As a gripper lets go of a blank in a lathe's chuck, a sprung plate must press the blank home. From the gripper's axis, the blank is a ring of 22 mm outside and 14 mm bore; the plate hangs on three guide posts at 30°, 150° and 270° on a 51 mm circle, each with a shoulder and an M3 stud 4 mm long, and springs 5.5 mm wide round the posts push on it with 3.3 to 6.7 N in all over 7 mm of travel. Three fingers, 8 mm wide, close beside it at 90°, 210° and 330° to within 10 mm of the axis, other blanks in the tray begin 31 mm out, coolant is everywhere, and each of 3,000 robots a year has two.

The posts lie between the fingers, so the plate becomes a star with three arms, one to each post. The arms cross the blank's end face and press on it at three places, evenly round the ring.

Each arm is 8 mm wide, which seats the 5.5 mm spring. The inner corners have a 4 mm radius, and fully closed fingers still pass the arms with 2.7 mm to spare. The rounded ends reach 25.5 + 4 = 29.5 mm, 1.5 mm short of the next blank.

Strength hardly matters: 2.2 N on a 14.5 mm lever bends an arm at 32 / 12 = 2.7 MPa. The thread sets the thickness. In 3 mm of steel an M3 stud has a full diameter of engagement, and its last millimetre stands out below, well outside the blank.

So the star is laser cut from S355 sheet, tapped in a jig and blackened.

The part in build123d (millimetres):

```python
"""Pusher star."""

from functools import cache
from build123d import *

class Sizes:
    """A set of named sizes."""

    def __init__(self, **sizes):
        self.__dict__.update(sizes)

    def but(self, **changes):
        return Sizes(**{**self.__dict__, **changes})


def bolt_circle(at, d, count, start=0):
    return [at * Rot(0, 0, start + k * 360 / count) * Pos(d / 2, 0) for k in range(count)]


def screws(m, length, grip, at, kind="ISO4762", depth=None):
    """A screwed joint: at are the mouths of its tapped holes, grip is what lies under the heads."""
    depth = depth or round(length - grip + 1.6 * PITCH[m], 1)
    return Sizes(m=m, length=length, grip=grip, at=at, kind=kind, depth=depth, drilled=round(depth + 2 * PITCH[m], 1))


def dowels(d, length, sunk, at):
    """Pins that are pressed so deep into the holes at at; the next piece slips over what stands out."""
    return Sizes(d=d, length=length, sunk=sunk, at=at, hole=d - 2 * TIGHT, depth=sunk + 0.5)


def level(z):
    return Pos(0, 0, z)


PITCH = {2.5: 0.45, 3: 0.5, 4: 0.7, 5: 0.8, 6: 1, 8: 1.25, 10: 1.5}
TIGHT = 0.011
OVER = Rot(180, 0, 0)
GRIPPER = Sizes(d=42, high=32, ports=(-7, -19), jaw=(12, 33, 8), guide=7, stroke=3, angles=(90, 210, 330))
GRIPPER.screws = screws(4, 12, 5.5, bolt_circle(Pos(), 28, 3, 60))
PUSHER = Sizes(stations=(2, 3), posts=bolt_circle(Pos(), 51, 3, 30), post=(4, 30), head=(7, 3), stud=(3, 4), bush=(6, 12), collar=(9, 1), guide=(10, 4), star=(8, 3), stop=10, travel=7, corner=4)
PUSHER.spring = Sizes(wire=0.4, d=5.5, coils=12, free=25)  # light, so that the jaws hold an oily blank against the star
PUSHER.under = -GRIPPER.high - PUSHER.guide[1]
PUSHER.seat = PUSHER.under - PUSHER.collar[1]
PUSHER.rest = PUSHER.seat + PUSHER.bush[1] - PUSHER.post[1]
PUSHER.screws = screws(3, 8, PUSHER.guide[1], [at * OVER for at in bolt_circle(level(-GRIPPER.high), 28, 3, 30)])
PUSHER.studs = screws(*PUSHER.stud, 0, PUSHER.posts)
PUSHER.bushes = dowels(*PUSHER.bush, PUSHER.guide[1], [level(PUSHER.under) * at * OVER for at in PUSHER.posts]).but(hole=PUSHER.bush[0])


def outline(plane, points, radius=0):
    with BuildSketch(plane) as sketch:
        with BuildLine():
            Polyline(*points, close=True)
        make_face()
        if radius:
            fillet(sketch.vertices(), radius)
    return sketch.sketch


def profile(outside, inside=()):
    """The half section of a turned piece."""
    return outline(Plane.XZ, [*outside, *reversed(inside or [(0, outside[0][1]), (0, outside[-1][1])])])


def spun(at, outside, inside=()):
    with BuildPart() as body:
        revolve(profile(outside, inside), Axis.Z)
    return at * body.part


def tap(*joints):
    holes = []
    for j in joints:
        core = (j.m - PITCH[j.m]) / 2
        hole = spun(Pos(), [(core, -j.drilled), (core, -j.depth), (j.m / 2, -j.depth), (j.m / 2, 0.1)])
        holes += [at * hole for at in j.at]
    add(holes, mode=Mode.SUBTRACT)


def star_outline(z, width):
    """Three arms, out to the pusher's posts."""
    reach = PUSHER.posts[0].position.length
    with BuildSketch(Plane.XY.offset(z)) as star:
        with Locations(*[at * Pos(-reach / 2, 0) for at in PUSHER.posts]):
            SlotCenterToCenter(reach, width)
        fillet(vertices().sort_by_distance((0, 0))[:3], PUSHER.corner)
    return star.sketch


@cache
def make_pusher_star():
    with BuildPart() as star:
        extrude(star_outline(0, PUSHER.star[0]), -PUSHER.star[1])
        tap(PUSHER.studs)
    return star.part


result = make_pusher_star()
```
